Behind a servo motor sits an encoder that must be kept from dust and splashes. The closing piece stands on a flat pad on the motor's rear shield, the datum, with an O-ring groove of 79.5 mm mean diameter and four M3 threads at 40 and 23.5 mm from the axis, each turned 90° from the last. The encoder, with its spring feet and plug, needs 55.2 mm of diameter and reaches 24 mm above the pad. Around it the brake's three M4 screws, on a 64 mm circle, have their heads on the pad: 7 mm across and 4 mm high, they need 71 mm of diameter. The encoder's cable leaves sideways through a gland in a separate plate, 22 mm square and 4 mm thick, held by four M2.5 screws on a 16 mm square and sealed by an O-ring of 14 mm bore and 1.5 mm cord; that plate's outer face lies 49 mm from the axis, with its centre 15 mm to the side and 14 mm above the pad. The motor behind is 126 mm across. Production is 300 a year.

A few hundred covers a year do not pay for a die-casting tool, so the cover is milled from 6061 plate, with straight walls.

It is a cup, 78 mm outside and 28 mm high, with 3 mm walls and floor. Inside that leaves 72 mm of diameter and 25 mm of height, 0.5 mm outside the heads of the brake's screws and 1 mm above the encoder's end.

The flange is 4 mm thick and 86 mm across, so it covers the O-ring groove fully. Four lugs carry the screws outside the ring, and the screw holes therefore need no seals.

A round wall gives a flat plate nothing to seal on. A 24 mm wide tab therefore runs out to a plane face 45 mm from the axis. A 13 mm hole leads the cable in, and a recess 17 mm across and 1.15 mm deep holds the O-ring. The M2.5 threads lie outside that recess, 5.1 mm deep in holes drilled to 6 mm.

CAD program (build123d, mm):

```python
"""Rear cover. The motor's pad lies on z = 0, and the cover rises from it toward -z."""

import math
from build123d import *

DOWN = (Align.CENTER, Align.CENTER, Align.MAX)
DRILL_POINT = 140
EDGE_BREAK = 0.4
LID_L = 28
NOTCH_R = 4.5
CORD = 1.5
CORD_DEPTH = 1.15
PLATE_RING = 14
LID_D, LID_WALL, LID_T, LID_FLANGE_D, LID_EDGE = 78, 3, 4, 86, 1.5
LUG_X = 45
LUG_TOP = 29
LUG_BOTTOM = 13
LID_SCREW_AT = (40, 23.5)
TAB_Y, TAB_W, TAB_AT, TAB_HOLE, TAB_R = -15, 24, 14, 13, 3.5
GLAND_PLATE_PITCH = 16
GLAND_PLATE_SCREW = 2.5
GLAND_PLATE_DEPTH = 6


def pinwheel(x, y):
    return [(x, y), (-y, x), (-x, -y), (y, -x)]


LID_SCREWS = pinwheel(*LID_SCREW_AT)
GLAND_PLATE_SCREWS = pinwheel(GLAND_PLATE_PITCH / 2, GLAND_PLATE_PITCH / 2)
CLEAR = {2.5: 2.9, 3: 3.4, 4: 4.5, 6: 6.6, 8: 9}  # ISO 273
COARSE = {2.5: 0.45, 3: 0.5, 4: 0.7, 5: 0.8, 6: 1, 8: 1.25}


def section(*corners):
    """Half the section of a round piece, from corners (radius, z); a third number is a chamfer, or a radius if it is negative."""
    with BuildSketch() as half:
        Polygon(*[corner[:2] for corner in corners], align=None)
        for r, z, size in (corner for corner in corners if len(corner) > 2):
            vertex = half.vertices().sort_by_distance((r, z, 0))[0]
            chamfer(vertex, size) if size > 0 else fillet(vertex, -size)
    return Plane.XZ * half.sketch


def tapped_hole(d, depth):
    """A blind coarse thread from z = 0 downward, with the point of its drill."""
    core = (d - COARSE[d]) / 2
    with BuildPart() as hole:
        revolve(section((0, 0), (d / 2, 0), (d / 2, 2 * COARSE[d] - depth), (core, 2 * COARSE[d] - depth), (core, -depth), (0, -depth - core / math.tan(math.radians(DRILL_POINT / 2)))), Axis.Z)
    return hole.part


def rim(part, z):
    """The outline of a piece's widest flat face at the height z."""
    return part.faces().filter_by(Plane.XY).filter_by_position(Axis.Z, z - 0.01, z + 0.01).sort_by(lambda face: face.outer_wire().length)[-1].outer_wire().edges()


def lid_flange():
    """The rear cover's flange, and the pad under it: a ring with four lugs and the foot of the gland's tab."""
    with BuildSketch() as outline:
        Circle(LID_FLANGE_D / 2)
        with PolarLocations(0, 4):
            Polygon((LUG_X - 20, LUG_BOTTOM - 6), (LUG_X - 4, LUG_BOTTOM - 6), (LUG_X, LUG_BOTTOM), (LUG_X, LUG_TOP), (LUG_X - 20, LUG_TOP), align=None)
        with Locations((LUG_X, TAB_Y - TAB_W / 2)):
            Rectangle(20, LUG_TOP - TAB_Y + TAB_W / 2, align=(Align.MAX, Align.MIN))
        fillet(outline.vertices().sort_by_distance((LUG_X, TAB_Y - TAB_W / 2, 0))[0], 2)
        fillet([v for v in outline.vertices() if math.hypot(v.X, v.Y) < LID_FLANGE_D / 2 + 0.01 or max(abs(v.X), abs(v.Y)) > LUG_X - 0.01 and v.Y != TAB_Y - TAB_W / 2 + 2], NOTCH_R)
    return outline.sketch


def lid_outline():
    with BuildSketch() as outline:
        Circle(LID_D / 2)
        with Locations((LUG_X, TAB_Y)):
            Rectangle(20, TAB_W, align=(Align.MAX, Align.CENTER))
        fillet([v for v in outline.vertices() if abs(math.hypot(v.X, v.Y) - LID_D / 2) < 0.01 and v.Y < -1], TAB_R)
        fillet(outline.vertices().group_by(Axis.X)[-1], 2)
    return outline.sketch


TAB_FACE = Plane((LUG_X, TAB_Y, -TAB_AT), x_dir=(0, 1, 0), z_dir=(1, 0, 0))

with BuildPart() as cover:  # milled, so without the draft of a die casting
    extrude(lid_outline(), amount=LID_L, dir=(0, 0, -1))
    fillet(cover.faces().sort_by(Axis.Z)[0].edges(), LID_EDGE)
    extrude(lid_flange(), amount=LID_T, dir=(0, 0, -1))
    chamfer(rim(cover, 0), EDGE_BREAK)
    Cylinder(LID_D / 2 - LID_WALL, LID_L - LID_WALL, align=DOWN, mode=Mode.SUBTRACT)
    with Locations(*LID_SCREWS):
        Hole(CLEAR[3] / 2, LID_T)
    with Locations(TAB_FACE):
        Cylinder(TAB_HOLE / 2, LUG_X / 2, align=DOWN, mode=Mode.SUBTRACT)
        Cylinder(PLATE_RING / 2 + CORD, CORD_DEPTH, align=DOWN, mode=Mode.SUBTRACT)
        with Locations(*GLAND_PLATE_SCREWS):
            add(tapped_hole(GLAND_PLATE_SCREW, GLAND_PLATE_DEPTH), mode=Mode.SUBTRACT)

result = cover.part
```
